- Lifts one corner of a 30 g indoor quadcopter; this hand turns clockwise seen from above.
- Datum: the motor's front face, z 0, on the shaft's axis; mm.
- Shaft: 0.8 round and plain, standing out 4.5. The motor's nose, 2.2 across, stands out 0.5 and must not rub.
- Duty: 7.5 g of lift in hover, 12.5 g at full power, at up to 31,500 rpm.
- Motor torque: 0.4 mN m in hover, 1.6 mN m at its peak.
- Room: a guard stands 27.5 from the axis and must meet a wall well before the blades do.
- It will strike furniture now and then, and is replaced by hand.
- Needed: 200,000 a year.

Strikes decide the material: polypropylene bends where a stiffer plastic would chip. Moulding gives the twist at no extra step.

Two blades span 43 mm, 6 mm inside the guard. The pitch is 17 mm, so the blade flattens from about 29° at the hub to 7° at the tip. The chord is widest, 7.6 mm, at 15 mm radius. Thickness falls from 1.1 mm at the root to 0.8 mm.

At full speed a blade of 0.084 g, centred 12 mm out, pulls with 11 N on a root of about 3.6 mm². That is 3 MPa, far below the yield of PP.

The hub is pressed on the plain shaft: three flats on a 0.7 mm circle in a 0.86 mm bore grip it and give way to its tolerance. The bore's floor stops the shaft, which leaves 0.4 mm between hub and motor nose.

The part in CadQuery (millimetres):

```python
"""Propeller A. Its origin lies in the blades' plane, 3.3 mm above the motor's front face; MOTOR_FACE_Z and BLADE_Z count from the floor under the craft."""

import math
import cadquery as cq

SHAFT_D, SHAFT_OUT = 0.8, 4.5
MOTOR_FACE_Z = 22.5
SHAFT_GRIP, SHAFT_PLAY = 0.1, 0.06  # the shaft is pressed between three flats in a bore with play
BLADE = ((1, 1.6, 1.6, 1.1), (4, 2.2, 2.5, 1.0), (9, 3.0, 3.5, 0.85), (15, 3.6, 4.0, 0.8), (19, 3.5, 3.5, 0.8), (22, 3.1, 2.5, 0.8))
PROP_D, PROP_PITCH, BLADE_STEEPEST = 43, 17, 30
BLADE_SECTION = [(0, 0.4), (0.1, 0.85), (0.3, 1), (0.5, 1), (0.7, 1), (0.9, 0.9), (1, 0.5)]  # along the chord, and how full it is there
BLADE_CAMBER, TIP_R = 0.05, 1.2
BLADE_Z = 25.8
HUB_D, HUB_TOP_D, HUB_BELOW, HUB_ABOVE, HUB_BAND = 4.4, 3.8, 2.4, 3.2, 1.4
DIMPLE_D, DIMPLE_H = 1.1, 1


def curve(rows, column):
    """A cubic spline through one column of a table, as a function of the first."""
    xs, vs = [r[0] for r in rows], [r[column] for r in rows]
    steps = [b - a for a, b in zip(xs, xs[1:])]
    rates = [(b - a) / step for a, b, step in zip(vs, vs[1:], steps)]
    slopes = [*rates, rates[-1]]
    for _ in range(20):
        slopes[0], slopes[-1] = 2 * rates[0] - slopes[1], 2 * rates[-1] - slopes[-2]
        for k in range(1, len(steps)):
            before, after = steps[k - 1], steps[k]
            slopes[k] = (after * (3 * rates[k - 1] - slopes[k - 1]) + before * (3 * rates[k] - slopes[k + 1])) / (2 * (before + after))

    def value(x):
        x = min(max(x, xs[0]), xs[-1])
        k = min(sum(start <= x for start in xs), len(xs) - 1) - 1
        step = steps[k]
        t = (x - xs[k]) / step
        return (1 - t) ** 2 * ((1 + 2 * t) * vs[k] + t * step * slopes[k]) + t * t * ((3 - 2 * t) * vs[k + 1] + (t - 1) * step * slopes[k + 1])

    return value


BLADE_STATIONS = [BLADE[0][0] + (BLADE[-1][0] - BLADE[0][0]) * k / 9 for k in range(10)]


def camber_line(radius, hand):
    """From the trailing to the leading edge of a blade along +x; hand 1 turns anticlockwise from above."""
    lead, trail = curve(BLADE, 1)(radius), curve(BLADE, 2)(radius)
    steepest = math.tan(math.radians(BLADE_STEEPEST))
    slope = steepest * math.tanh(PROP_PITCH / (2 * math.pi * radius) / steepest)
    chord = lead + trail
    return [cq.Vector(radius, hand * (s * chord - trail), (s * chord - trail) * slope + BLADE_CAMBER * chord * (4 * s * (1 - s) - 0.5)) for s, _ in BLADE_SECTION]


def blade_section(radius, hand):
    half, chordwise = curve(BLADE, 3)(radius) / 2, [s for s, _ in BLADE_SECTION]
    back, face = (
        cq.Edge.makeSpline([p + cq.Vector(0, 0, way * half * full) for p, (_, full) in zip(camber_line(radius, hand), BLADE_SECTION)], parameters=chordwise)
        for way in (1, -1)
    )
    return cq.Wire.assembleEdges([
        back,
        cq.Edge.makeLine(back.endPoint(), face.endPoint()),
        face,
        cq.Edge.makeLine(face.startPoint(), back.startPoint()),
    ])


def propeller(hand):  # z = 0 is the blades' plane
    tip = PROP_D / 2
    lead, trail = curve(BLADE, 1)(tip), curve(BLADE, 2)(tip)
    # the tip, with its two corners rounded
    ends = [(tip - TIP_R - 0.3, hand * (lead + 0.4)), (tip - TIP_R - 0.6, -hand * (trail + 0.9))]
    beyond_tip = (
        cq.Workplane("XY")
        .spline([ends[0], (tip - 0.3, hand * (lead - 0.8)), (tip, 0), (tip - 0.25, -hand * (trail - 0.5)), ends[1]])
        .lineTo(tip + 2, ends[1][1])
        .lineTo(tip + 2, ends[0][1])
        .close()
        .extrude(3, both=True)
    )
    blade = cq.Workplane(obj=cq.Solid.makeLoft([blade_section(r, hand) for r in BLADE_STATIONS])).cut(beyond_tip)

    hub = (
        cq.Workplane("YZ")
        .polyline([(0, -HUB_BELOW), (HUB_TOP_D / 2, -HUB_BELOW), (HUB_D / 2, -HUB_BAND), (HUB_D / 2, HUB_BAND), (HUB_TOP_D / 2, HUB_ABOVE), (0, HUB_ABOVE)])
        .close()
        .revolve(360, (0, 0, 0), (0, 1, 0))
        .faces(">Z")
        .edges()
        .fillet(0.5)
    )
    prop = (
        hub.union(blade)
        .union(blade.rotate((0, 0, 0), (0, 0, 1), 180))
        .faces(">Z")
        .workplane(origin=(0, 0, 0))
        .hole(DIMPLE_D, DIMPLE_H)
    )

    # the bore's floor stops the shaft
    depth = MOTOR_FACE_Z + SHAFT_OUT - BLADE_Z + HUB_BELOW
    flats = cq.Workplane("XY", origin=(0, 0, -HUB_BELOW)).polygon(3, 2 * (SHAFT_D - SHAFT_GRIP)).extrude(depth)
    bore = cq.Workplane("XY", origin=(0, 0, -HUB_BELOW)).circle((SHAFT_D + SHAFT_PLAY) / 2).extrude(depth).intersect(flats)
    lead_in = cq.Solid.makeCone(SHAFT_D / 2 + 0.2, SHAFT_D / 2 - 0.1, 0.45, cq.Vector(0, 0, -HUB_BELOW))
    return prop.cut(bore).cut(cq.Workplane(obj=lead_in))


result = propeller(-1)
```
